Body of a guided air cylinder, bolted to the machine. Datums: front face, mounting face, mid-plane.
- Piston: 50 mm, axis 29.6 mm up, stroke 160 mm; piston and caps take 52 mm more.
- Two 25 mm guide rods at ±55 mm, same height, leaving through the back. Bushes: 32 mm outside, 5 to 35 mm deep, behind a 4 mm wiper; 30 mm outside, 84 to 114 mm deep.
- End caps: 51.9 mm flange, 52.8 mm collar, each held by a DIN 472 53 x 2 ring against 7.2 kN.
- Mounting: M6 from above or M8 from below, at ±32 mm and 32.5, 72.5 and 152.5 mm deep. Left side: M8 at 72.5 and 152.5 mm, 9 and 55 mm up. 12 mm sleeves.
- G1/4 ports right and top; size 8 switches on top.
- 10 bar, -20 to +80 °C.
- Room 235 x 165 x 72 mm.
- 3,000 a year.

Three parallel bores and long switch slots make a constant section, and 3,000 a year pays for an extrusion die. I take 6063-T6, saw it to 212 mm, then mill, bore and anodise it.

The section is 148 x 64 mm. A ring groove of 56 mm leaves 1.6 mm of wall at the mounting face, the thinnest place. The groove starts 4.5 mm from each end, three times its depth, so that the ring's shoulder holds.

The guide bores step down from the front: 32, 30.6, 30 and 28 mm. Both bush seats can then be bored in one clamping, and the 30.6 mm length between them holds grease.

The mounting holes are 6.8 mm through. That clears M6 and is the tapping size for M8.

At each end a 4.5 mm cross drilling joins the side and top ports to the cylinder, passing above the right guide bore. The rear one opens into the 52 mm cap seat, where a 20° cone leads the piston seals into the bore.

The part in build123d (millimetres):

```python
"""Housing."""

import math
from build123d import *

BORE = 50
AXIS_Z = 29.6
GUIDE_X = 55
LEAD_IN = 0.5
EDGE_BREAK = 0.3
DRILL_POINT = 140
M8_D = 8
M8_CORE = 6.8
PORT_D = 13.157
PORT_CORE = 11.8
WIDTH, HEIGHT, LENGTH = 148, 64, 212
CORNER = 2
SWITCH_SLOT_X, SWITCH_SLOT_MOUTH, SWITCH_SLOT_DEPTH = 7.9, 5.1, 5.1  # T-slot for size 8 cylinder switches
SWITCH_SLOT_WIDTH, SWITCH_SLOT_LIP = 6.5, 1.8  # undercut
CHANNEL_X, CHANNEL_MOUTH, CHANNEL_DEPTH, CHANNEL_SLOPE = 20.3, 8.4, 6, 10
SLOT_RADIUS, UNDERCUT_RADIUS = 0.4, 0.3
GUIDE_WAY_D = 28  # clear way for the guide rods, open at the back where they stand out
MOUNT_X = 32
MOUNT_FIRST_Y, MOUNT_GRID = 32.5, 40
MOUNT_YS = [MOUNT_FIRST_Y + MOUNT_GRID * k for k in (0, 1, 3)]
MOUNT_HEAD_D = 11  # for ISO 4762 M6
MOUNT_HEAD_DEPTH = 7
MOUNT_THREAD_DEPTH = 20
SLEEVE_D = 12
SLEEVE_DEPTH = 2.6
SIDE_MOUNT_PITCH, SIDE_THREAD_DEPTH, SIDE_DRILL_DEPTH = 46, 14, 16.5
MOUNT_HOLES = [(side * MOUNT_X, y) for side in (-1, 1) for y in MOUNT_YS]
SIDE_HOLES = [(y, (HEIGHT + side * SIDE_MOUNT_PITCH) / 2) for side in (-1, 1) for y in MOUNT_YS[1:]]
TOP_PORT_X = 42.4
TOP_PORT_YS = (17.5, 197.5)
TOP_PORT_MOUTH_D = 14.5
TOP_PORT_THREAD, TOP_PORT_DEPTH = 12.2, 15
SIDE_PORT_Z, SIDE_PORT_THREAD, SIDE_PORT_DEPTH = 53, 11.5, 14  # working ports in the right side
SIDE_PORT_MOUTH_D = 13.6  # leaves a flat seat up to 18 across for a fitting's sealing ring
AIRWAY_D, AIRWAY_Z, AIRWAY_END_X = 4.5, 50, 13  # cross drillings
AIRWAY_FROM_END = 13.5  # between the cap's O-ring and the lips' travel, even with a cushion pressed flat
SIDE_PORT_YS = (AIRWAY_FROM_END, LENGTH - AIRWAY_FROM_END)
CAP_SEAT_D, CAP_MOUTH_D = 52, 53  # the wider mouth lets the cap's O-ring pass the ring groove untouched
COLLAR_LENGTH, CAP_STOP_ANGLE = 1, 30  # one cone from mouth to seat leads the O-ring in and stops the cap's collar
FRONT_SEAT_DEPTH = 12.5
REAR_SEAT_DEPTH = AIRWAY_FROM_END + AIRWAY_D / 2  # the piston goes in here: the airway opens into the seat, 0.65 clear of the free lips
BORE_LEAD_ANGLE = 20  # from the seat's wall down to the bore, with no step
RING_GROOVE_D, RING_GROOVE_WIDTH, RING_GROOVE_RADIUS = 56, 2.15, 0.1
RING_MARGIN = 4.5  # the standard's edge margin, three times the groove's depth
RING_GROOVE_END = RING_MARGIN + RING_GROOVE_WIDTH
CAP_MOUTH_DEPTH = RING_GROOVE_END + COLLAR_LENGTH
FRONT_BUSH_D, REAR_BUSH_D, BUSH_LENGTH = 32, 30, 30
FRONT_BUSH_END, REAR_BUSH_END = 35, 114  # the rods still fill the rear bushes at full stroke
GREASE_ROOM_D = 30.6


def tan(degrees):
    return math.tan(math.radians(degrees))


def half_section(*corners):
    """The half section of a round piece or hole, through corners given as (diameter, z)."""
    with BuildSketch(Plane.XZ) as section:
        with BuildLine():
            Polyline(*[(d / 2, z) for d, z in corners], close=True)
        make_face()
    return section.sketch


def rims(part, d, *heights):
    """The round edges of diameter d at the given heights of a piece whose axis is z."""
    circles = part.edges().filter_by(GeomType.CIRCLE)
    return [e for e in circles if math.isclose(2 * e.radius, d) and any(abs(e.arc_center.Z - z) < 1e-6 for z in heights)]


def point_length(d):
    """Length of a drill's point."""
    return d / 2 / tan(DRILL_POINT / 2)


def stepped_hole(*corners):
    """What a set of tools takes out below a face: corners are (diameter, depth) from the mouth inward."""
    with BuildPart(mode=Mode.PRIVATE) as hole:
        closing = [(0, -corners[-1][1])] if corners[-1][0] else []
        revolve(half_section((0, 0), *[(d, -depth) for d, depth in corners], *closing), Axis.Z)
    return hole.part


def mouth(d, size=LEAD_IN):
    """The two corners of a hole's lead-in chamfer."""
    return (d + 2 * size, 0), (d, size)


def sleeve_recess(thread_depth):
    """Corners of a centring recess and the M8 thread under it."""
    return *mouth(SLEEVE_D, EDGE_BREAK), (SLEEVE_D, SLEEVE_DEPTH), (M8_D, SLEEVE_DEPTH), (M8_D, thread_depth)


def port(mouth_d, thread_depth, depth):
    """A countersunk G1/4 port with a flat floor."""
    return stepped_hole(*mouth(PORT_D, (mouth_d - PORT_D) / 2), (PORT_D, thread_depth), (PORT_CORE, thread_depth), (PORT_CORE, depth))


def cap_stop(d):
    """The corner of diameter d on the cone where a cap's collar meets the housing."""
    return d, CAP_MOUTH_DEPTH + (CAP_MOUTH_D - d) / 2 / tan(CAP_STOP_ANGLE)


def bore_lead(d, seat_depth):
    """The corner of diameter d on the cone from a cap's seat to the bore."""
    return d, seat_depth + (CAP_SEAT_D - d) / 2 / tan(BORE_LEAD_ANGLE)


def cap_seat(depth):
    """Mouth, ring groove and the cap's seat, and the lead-in to the bore behind them."""
    steps = stepped_hole(
        *mouth(CAP_MOUTH_D), (CAP_MOUTH_D, RING_MARGIN), (RING_GROOVE_D, RING_MARGIN), (RING_GROOVE_D, RING_GROOVE_END), (CAP_MOUTH_D, RING_GROOVE_END),
        cap_stop(CAP_MOUTH_D), cap_stop(CAP_SEAT_D), bore_lead(CAP_SEAT_D, depth), bore_lead(BORE, depth))
    with BuildPart(mode=Mode.PRIVATE) as seat:
        add(steps)
        fillet(rims(seat, RING_GROOVE_D, -RING_MARGIN, -RING_GROOVE_END), RING_GROOVE_RADIUS)
    return seat.part


def housing_outline():
    """The outside of the extrusion, seen from the front."""
    with BuildSketch(Plane.XZ) as outline:
        Rectangle(WIDTH, HEIGHT, align=(Align.CENTER, Align.MIN))
        chamfer(outline.vertices(), CORNER)
        with Locations((-SWITCH_SLOT_X, HEIGHT - SWITCH_SLOT_DEPTH), (SWITCH_SLOT_X, HEIGHT - SWITCH_SLOT_DEPTH)):
            Rectangle(SWITCH_SLOT_MOUTH, SWITCH_SLOT_DEPTH, align=(Align.CENTER, Align.MIN), mode=Mode.SUBTRACT)
            Rectangle(SWITCH_SLOT_WIDTH, SWITCH_SLOT_DEPTH - SWITCH_SLOT_LIP, align=(Align.CENTER, Align.MIN), mode=Mode.SUBTRACT)
        with Locations((-CHANNEL_X, HEIGHT - CHANNEL_DEPTH / 2), (CHANNEL_X, HEIGHT - CHANNEL_DEPTH / 2)):
            Trapezoid(CHANNEL_MOUTH, CHANNEL_DEPTH, 90 - CHANNEL_SLOPE, rotation=180, mode=Mode.SUBTRACT)
        band = outline.vertices().filter_by_position(Axis.X, -MOUNT_X, MOUNT_X)
        under_lips = band.filter_by_position(Axis.Y, HEIGHT - SWITCH_SLOT_LIP - 0.1, HEIGHT - SWITCH_SLOT_LIP + 0.1)
        fillet(band - under_lips, SLOT_RADIUS)
        fillet(under_lips, UNDERCUT_RADIUS)
    return outline.sketch


front = Plane.XZ
rear = Plane((0, LENGTH, 0), x_dir=(1, 0, 0), z_dir=(0, 1, 0))
rear_bush_start = REAR_BUSH_END - BUSH_LENGTH
guide_bore = stepped_hole(
    *mouth(FRONT_BUSH_D), (FRONT_BUSH_D, FRONT_BUSH_END), (GREASE_ROOM_D, FRONT_BUSH_END),
    (GREASE_ROOM_D, rear_bush_start - (GREASE_ROOM_D - REAR_BUSH_D) / 2), (REAR_BUSH_D, rear_bush_start), (REAR_BUSH_D, REAR_BUSH_END),
    (GUIDE_WAY_D, REAR_BUSH_END), (GUIDE_WAY_D, LENGTH - LEAD_IN), (GUIDE_WAY_D + 2 * LEAD_IN, LENGTH))
base_thread = stepped_hole(*sleeve_recess(MOUNT_THREAD_DEPTH))
side_thread = stepped_hole(
    *sleeve_recess(SIDE_THREAD_DEPTH), (M8_CORE, SIDE_THREAD_DEPTH), (M8_CORE, SIDE_DRILL_DEPTH), (0, SIDE_DRILL_DEPTH + point_length(M8_CORE)))
airway_depth = WIDTH / 2 - AIRWAY_END_X
airway = stepped_hole((AIRWAY_D, 0), (AIRWAY_D, airway_depth), (0, airway_depth + point_length(AIRWAY_D)))
front_seat, rear_seat = cap_seat(FRONT_SEAT_DEPTH), cap_seat(REAR_SEAT_DEPTH)
top_port = port(TOP_PORT_MOUTH_D, TOP_PORT_THREAD, TOP_PORT_DEPTH)
side_port = port(SIDE_PORT_MOUTH_D, SIDE_PORT_THREAD, SIDE_PORT_DEPTH)
outline = housing_outline()
with BuildPart() as housing:
    with BuildSketch(front) as block:
        Rectangle(WIDTH, HEIGHT, align=(Align.CENTER, Align.MIN))
        chamfer(block.vertices(), CORNER)
    extrude(amount=-LENGTH)
    chamfer(housing.edges().filter_by(Plane.XZ), EDGE_BREAK)
    extrude(outline, -LENGTH, mode=Mode.INTERSECT)
    # Cylinder bore, cap seats and guide bores
    with Locations(front), Locations((0, AXIS_Z)):
        Hole(BORE / 2)
        add(front_seat, mode=Mode.SUBTRACT)
    with Locations(rear), Locations((0, -AXIS_Z)):
        add(rear_seat, mode=Mode.SUBTRACT)
    with Locations(front), Locations((-GUIDE_X, AXIS_Z), (GUIDE_X, AXIS_Z)):
        add(guide_bore, mode=Mode.SUBTRACT)
    # Mounting holes
    with Locations(*[(x, y, HEIGHT) for x, y in MOUNT_HOLES]):
        CounterBoreHole(M8_CORE / 2, MOUNT_HEAD_D / 2, MOUNT_HEAD_DEPTH)
    with Locations(*[Location((x, y, 0), (180, 0, 0)) for x, y in MOUNT_HOLES]):
        add(base_thread, mode=Mode.SUBTRACT)
    with Locations(*[Location((-WIDTH / 2, y, z), (0, -90, 0)) for y, z in SIDE_HOLES]):
        add(side_thread, mode=Mode.SUBTRACT)
    # Ports, and the cross drillings that join each pair to its chamber
    with Locations(*[(TOP_PORT_X, y, HEIGHT) for y in TOP_PORT_YS]):
        add(top_port, mode=Mode.SUBTRACT)
    with Locations(*[Location((WIDTH / 2, y, SIDE_PORT_Z), (0, 90, 0)) for y in SIDE_PORT_YS]):
        add(side_port, mode=Mode.SUBTRACT)
    with Locations(*[Location((WIDTH / 2, y, AIRWAY_Z), (0, 90, 0)) for y in SIDE_PORT_YS]):
        add(airway, mode=Mode.SUBTRACT)

result = housing.part
```
